In the forearm joint of a small robot arm, a hub on the servo's shaft is clamped to the inner ring of a roller bearing by four M3 screws on a 16 mm circle. The bearing's height comes from a printed housing, so the gap between hub and ring varies from 0.3 to 0.8 mm from arm to arm; if it isn't filled, the screws pull on the servo's shaft. Design the part that fills it. About the joint's axis, the hub's face is 24 mm across with a 9.95 mm pilot that passes into the bearing's 10 mm bore, and the bearing's fixed ring begins at 27 mm diameter. The joint passes up to 8 N m of bending, indoors. One goes into each of 200 arms a year.

The gap differs in every arm, so one thickness can't serve. I cut the same outline from sheets of 0.3 to 0.8 mm, with 0.5 mm as the nominal, and the fitter picks the one that fills the measured gap.

It lies inside a screwed joint that carries bending. A plastic shim would creep and let the screws go slack, so it is stainless 304. At these thicknesses a laser cuts the whole part in one pass, and tumbling takes off the burrs that would spoil the thickness.

The ring is 24 mm across, the same as the hub, and so stays 1.5 mm a side from the fixed ring. The 10.2 mm bore passes the pilot, and four 3.4 mm holes pass the screws.

The part in build123d (millimetres):

```python
"""Roll shim. Cut from 0.3 to 0.8 thick and chosen to suit the printed housing, so that the servo's shaft takes no end load."""

from math import cos, radians, sin
from build123d import *

WIDE = {2: 2.4, 3: 3.4, 4: 4.5}  # wide clearance holes, by screw size
ROLLER_BORE = 10
ROLLER_INNER_R = 8
ROLL_HUB_D = 24
ROLL_SHIM_T = 0.5
X, Y, Z = Vector(1, 0, 0), Vector(0, 1, 0), Vector(0, 0, 1)
CUT = Mode.SUBTRACT


def circle_of(r, count, start=0, span=360):
    return [(r * cos(radians(start + span * k / count)), r * sin(radians(start + span * k / count))) for k in range(count)]


def pad(sketch, axis, a, b, mode=Mode.ADD):
    """Extrudes a sketch from a to b along X (drawn in y, z), Y (in x, z) or Z (in x, y)."""
    plane = Plane.YZ if axis is X else Plane.XZ if axis is Y else Plane.XY
    extrude(Pos(axis * min(a, b)) * (plane * sketch), amount=abs(b - a), dir=axis, mode=mode)


ROLLER_INNER_SCREWS = circle_of(ROLLER_INNER_R, 4, 45)


def roll_shim_sketch():
    with BuildSketch() as s:
        Circle(ROLL_HUB_D / 2)
        Circle(ROLLER_BORE / 2 + 0.1, mode=CUT)
        with Locations(*ROLLER_INNER_SCREWS):
            Circle(WIDE[3] / 2, mode=CUT)
    return s.sketch


with BuildPart() as p:
    pad(roll_shim_sketch(), Z, 0, ROLL_SHIM_T)

result = p.part
```
